At the front of a welding robot's wrist a crossed roller bearing, 50 x 80 x 13, carries the tool flange. Its outer ring must be held from the front, and the gear grease behind it kept in.

Distances are forward from the outer ring's front face.

- Housing ring: outside 114, front face at 2, bore 80 round the bearing. Eight M4 screws pass through it on a circle of 100 into the wrist.
- Lip seal to be carried: 56 x 70 x 6. It runs on the flange's neck, 56 mm across.
- The flange's disc, 80 across, turns with its back at 10.
- The tool tilts the bearing with up to 56 N m.
- The fitter needs a fixed mark to set the flange's zero by.
- Spatter and dust from outside. 400 a year.

One turned ring can clamp the bearing and hold the seal. I make it from 6061-T6 tube, since it rides at the end of the arm, and anodise it black.

A spigot of 79.8 mm enters the housing's bore and presses on the outer ring. The flange round it stays 0.2 mm off the housing's face, so the screws load the bearing, whatever its width tolerance.

The seal sits in a 70 mm bore against a 1.5 mm lip, which also shields it from spatter. The lip's opening of 60 mm clears the turning neck by 2 mm, and the front face ends at 9, 1 mm behind the disc.

Eight 4.5 mm holes on the 100 mm circle have 2.5 mm counterbores, with 4.3 mm of metal left under the heads. Tilting adds at most 4 x 56/(8 x 0.1) = 280 N to a screw. A drilled dimple in the front face is the zero mark.

The part in build123d (millimetres):

```python
"""Bearing retainer. Heights count forward from the wrist's bending axis; the outer ring's front face is at 124."""

import math
from collections import namedtuple
from build123d import *

CENTRE = ((0, 0),)
PITCH = {3: 0.5, 4: 0.7, 5: 0.8, 6: 1.0, 8: 1.25, 10: 1.5, 12: 1.75, 16: 2.0, 24: 3.0}
CLEAR = {3: 3.4, 4: 4.5, 5: 5.5, 6: 6.6, 8: 9, 10: 11, 16: 18}
TAP_DRILL = {3: 2.5, 4: 3.3, 5: 4.2, 6: 5.0, 8: 6.8, 10: 8.5, 12: 10.2}
DRILL_POINT, RUN_OUT = 140, 3  # degrees; pitches that a blind hole is drilled past its thread
CLAMP_GAP = 0.2  # behind a retainer, pulley or gear whose screws clamp a bearing's ring, whatever its width
Bore = namedtuple("Bore", "axis d mouth floor at lead pointed", defaults=(CENTRE, 0, 0))  # a round seat, spot face or hole; pointed: the angle of the drill's point in which it ends
Tap = namedtuple("Tap", "axis d mouth floor at blind", defaults=(CENTRE, True))  # a thread from mouth to floor
Flat = namedtuple("Flat", "axis box mouth floor r", defaults=(0,))  # a milled face or window: u0, v0, u1, v1


def point(axis, u, v, h):
    return Vector(*{"x": (h, u, v), "y": (u, h, v), "z": (u, v, h)}[axis])


def polar(r, degrees, centre=(0, 0)):
    return centre[0] + r * math.cos(math.radians(degrees)), centre[1] + r * math.sin(math.radians(degrees))


def ring(pcd, count, start=0, centre=(0, 0)):
    return tuple(polar(pcd / 2, start + 360 * k / count, centre) for k in range(count))


def rounded(corners):
    """The circles (u, v, r) in the corners (u, v, r) of a polygon, counter-clockwise; r is negative in a hollow corner."""
    corners = [(*c, 0)[:3] for c in corners]
    if sum(a[0] * b[1] - a[1] * b[0] for a, b in zip(corners, corners[1:] + corners[:1])) < 0:
        corners.reverse()
    circles = []
    for before, (u, v, r), after in zip(corners[-1:] + corners[:-1], corners, corners[1:] + corners[:1]):
        a, b = (Vector(p[0] - u, p[1] - v).normalized() for p in (before, after))
        shift = (a + b) * (r / abs(a.cross(b).Z)) if r else Vector()
        circles.append((u + shift.X, v + shift.Y, math.copysign(r, b.cross(a).Z)))
    return circles


def oblong(u0, v0, u1, v1, r=0):
    return rounded([(u0, v0, r), (u1, v0, r), (u1, v1, r), (u0, v1, r)])


def contour(circles, place, inset=0):
    """The closed line that runs round the circles like a belt."""
    circles = [(u, v, r - inset) for u, v, r in circles]
    runs = []
    for a, b in zip(circles, circles[1:] + circles[:1]):
        normal = math.degrees(math.atan2(b[1] - a[1], b[0] - a[0]) - math.acos((a[2] - b[2]) / math.dist(a[:2], b[:2])))
        runs.append((normal, polar(a[2], normal, a), polar(b[2], normal, b)))
    edges = []
    for circle, (came, _, start), (goes, end, onward) in zip(circles, runs[-1:] + runs[:-1], runs):
        if math.dist(start, end) > 1e-6:
            sweep = (goes - came) % 360 - 360 * (circle[2] < 0)
            edges.append(Edge.make_three_point_arc(place(*start), place(*polar(circle[2], came + sweep / 2, circle)), place(*end)))
        if math.dist(end, onward) > 1e-6:
            edges.append(Edge.make_line(place(*end), place(*onward)))
    return Wire(edges)


def sketch(circles, axis="z", h=0, inset=0):
    return Face(contour(circles, lambda u, v: point(axis, u, v, h), inset))


def turned(profile, axis="z", at=(0, 0)):
    """A profile of corners (radius, height, rounding) revolved about the axis."""
    half = Face(contour(rounded(profile), lambda r, h: point(axis, at[0] + r, at[1], h)))
    return Solid.revolve(half, 360, Axis(point(axis, *at, 0), point(axis, 0, 0, 1)))


def lathe(profile, axis="z", at=CENTRE, mode=Mode.ADD):
    add([turned(profile, axis, place) for place in at], mode=mode)


def cutters(f):
    """The room that a bore, thread or flat takes out of a piece."""
    if isinstance(f, Flat):
        return [Solid.extrude(sketch(oblong(*f.box, f.r), f.axis, f.mouth), point(f.axis, 0, 0, f.floor - f.mouth))]
    r, way = f.d / 2, math.copysign(1, f.floor - f.mouth)
    profile = [(0, f.mouth), (r, f.mouth), (r, f.floor), (0, f.floor)]
    if isinstance(f, Tap) and f.blind:
        core, end = TAP_DRILL[f.d] / 2, f.floor + way * RUN_OUT * PITCH[f.d]
        profile[3:] = [(core, f.floor), (core, end), (0, end + way * core / math.tan(math.radians(DRILL_POINT / 2)))]
    if isinstance(f, Bore) and f.pointed:
        profile[3] = (0, f.floor + way * r / math.tan(math.radians(f.pointed / 2)))
    if isinstance(f, Bore) and f.lead:
        profile[1:2] = [(r + f.lead, f.mouth), (r, f.mouth + way * f.lead)]
    return [turned(profile, f.axis, place) for place in f.at]


def mark(axis, at, skin, out=1):
    """A zero mark: a dimple that faces its mate across the joint when the axis stands at zero."""
    return Bore(axis, 3, skin + 2 * out, skin - 1.5 * out, (at,), pointed=DRILL_POINT)


def cut(*features, frame=Location()):
    """Machines bores, threads and flats into the piece that is being built."""
    for f in features:
        add([frame * tool for tool in cutters(f)], mode=Mode.SUBTRACT)


HEAD_R = 57
HEAD_X = (-64, -110)
HEAD_PCD = 100
J6_BEARING, J6_BEARING_X, RING_X, RETAINER_X, SEAL = (50, 80, 13), 111, 126, 133, (56, 70, 6)
BEARING_FRONT = J6_BEARING_X + J6_BEARING[2]
HEAD_HOLES = Bore("z", CLEAR[4], RETAINER_X, -HEAD_X[1], ring(HEAD_PCD, 8, 22.5))
RETAINER_HEADS = Bore("z", 8, RETAINER_X, RETAINER_X - 2.5, HEAD_HOLES.at)
RETAINER_MARK = mark("z", (0, 44), RETAINER_X)
RETAINER = [(SEAL[1] / 2 + 0.5, BEARING_FRONT), (J6_BEARING[1] / 2 - 0.1, BEARING_FRONT), (J6_BEARING[1] / 2 - 0.1, RING_X + CLAMP_GAP), (HEAD_R - 0.5, RING_X + CLAMP_GAP), (HEAD_R - 0.5, RETAINER_X - 1), (HEAD_R - 1.5, RETAINER_X),
            (30, RETAINER_X), (30, RETAINER_X - 1.5), (SEAL[1] / 2, RETAINER_X - 1.5), (SEAL[1] / 2, BEARING_FRONT + 0.5)]

with BuildPart() as part:
    lathe(RETAINER)
    cut(HEAD_HOLES, RETAINER_HEADS, RETAINER_MARK)

result = part.part
```
